Two posts at the front of a small quadcopter hold its deck above its nose plate, and the camera's mounts slide down over them.

- The plates' facing sides are 28 mm apart. Both are 1 mm thick.
- An M2 x 4 screw enters the post through each plate, on its axis.
- The camera mount's sleeve has a 3.6 mm bore and passes over the whole length.
- A knock on the camera puts up to 8 N sideways on one post, 17.5 mm above its lower end.
- The post must be held from turning while its first screw is driven.
- Every gram counts.

The yearly need is 1,000.

This is a short threaded pillar, turned from aluminium 6061-T6 bar, 28 mm long. The sleeve's bore sets the outside at 3.5 mm, which leaves 0.1 mm to slide.

A 1.6 mm bore runs right through. It is the tapping size for M2 and saves a little mass. Each end is threaded 6 mm deep, where the screws reach 3 mm.

Held at both ends, the post sees 8 N x 17.5 x 10.5 / 28 = 53 N mm from the knock. Over 4 mm3 that is 13 MPa, so strength does not set the size.

For grip, both ends are turned down to 3.4 mm over 6 mm. A knurl rolled there can rise without standing proud of the 3.5 mm body, so the sleeve still passes. As both ends are alike, the post can't be fitted upside down.

The model, in CadQuery:

```python
"""Nose post."""

import cadquery as cq

M2 = 2
M2_CORE = 1.6
CAP_HEAD_H = 2
ARM_T = 3
PLATE_T = 1
POST_D, POST_L, POST_THREAD = 3.5, 25, 6
KNURL_D, KNURL_L = 3.4, 6  # both ends are turned down and knurled back up to size, for a grip while a screw is driven
NOSE_Z = CAP_HEAD_H
MAIN_Z = NOSE_Z + PLATE_T
MAIN_TOP = MAIN_Z + ARM_T
DECK_Z = MAIN_TOP + POST_L
NOSE_POST_L = DECK_Z - MAIN_Z
LEAD_IN = 0.2

length = NOSE_POST_L

end = [(M2_CORE / 2, POST_THREAD), (M2 / 2, POST_THREAD), (M2 / 2, 0), (KNURL_D / 2 - LEAD_IN, 0), (KNURL_D / 2, LEAD_IN), (KNURL_D / 2, KNURL_L), (POST_D / 2, KNURL_L + LEAD_IN)]
pillar = (
    cq.Workplane("XZ")
    .polyline(end + [(r, length - z) for r, z in reversed(end)])
    .close()
    .revolve(360, (0, 0, 0), (0, 1, 0))
)

result = pillar
```
